A pump impeller is held on its shaft by one 3/8-16 screw of stainless 316 in the shaft's end. Between screw and hub goes the part to be designed, in the middle of the incoming water.

Measure from the floor of the recess in the hub's nose, positive outward.

- Recess: 32.8 mm across, 1.1 deep, in a nose 37.8 mm across. Inside it the hub has a 22.23 mm bore and a keyway whose corners reach radius 13.6.
- The shaft's tip lies at −1.9, and must not take the clamping force.
- A 29 × 1.5 mm O-ring in the recess has to keep water out of bore and keyway.
- Under the screw's head, 14.3 mm across flats, lies a copper washer of 10.2 × 13.9 × 1 mm.
- The screw is tightened to 15 N m, about 8 kN.
- Water at 5 to 105 °C flows past toward the vanes. Yearly need: 3,000.

Constant water and a stainless screw point to stainless 316, turned from bar, parted off and then coned.

A 28.6 mm spigot bears on the recess floor. It covers the keyway's corners, which reach 27.2 mm across, so the O-ring outside it seals bore and keyway together. The spigot is 1.2 mm long in a recess 1.1 deep. The rim therefore stands 0.1 mm off the nose, all the force goes through the floor, and the 1.5 mm cord is squeezed by a fifth.

On the ring between the spigot's edge and the bore, less the keyway, 8 kN gives 8,000 / 242 mm² = 33 MPa, which a bronze or iron hub stands. The piece is 9.5 mm thick, so it bridges the bore stiffly.

The rim is 37 mm across. From there a cone falls to a 22 mm flat, wide enough for the copper washer and the screw's head, and eases the water round the hub. The screw's hole is 10 mm.

The part in FreeCAD (millimetres):

```python
"""Impeller washer. x = 0 is the end of its spigot, which bears in the hub's recess, inside the O-ring."""

import FreeCAD as App
import Part
from FreeCAD import Vector

NOSE_WASHER_D = 37
NOSE_WASHER_T = 9.5
NOSE_WASHER_EDGE = 3.2
NOSE_WASHER_FLAT = 22
NOSE_WASHER_HOLE = 10
NOSE_GLAND = (28.6, 32.8, 1.2)

hole, spigot, rim, gland = NOSE_WASHER_HOLE / 2, NOSE_GLAND[0] / 2, NOSE_WASHER_D / 2, NOSE_GLAND[2]
points = [(0, hole), (0, spigot), (gland, spigot), (gland, rim), (NOSE_WASHER_EDGE, rim), (NOSE_WASHER_T, NOSE_WASHER_FLAT / 2),
          (NOSE_WASHER_T, hole)]
profile = Part.Face(Part.makePolygon([Vector(x, y, 0) for x, y in points + points[:1]]))
washer = profile.revolve(Vector(0, 0, 0), Vector(1, 0, 0), 360)

result = washer
Part.show(result)
```
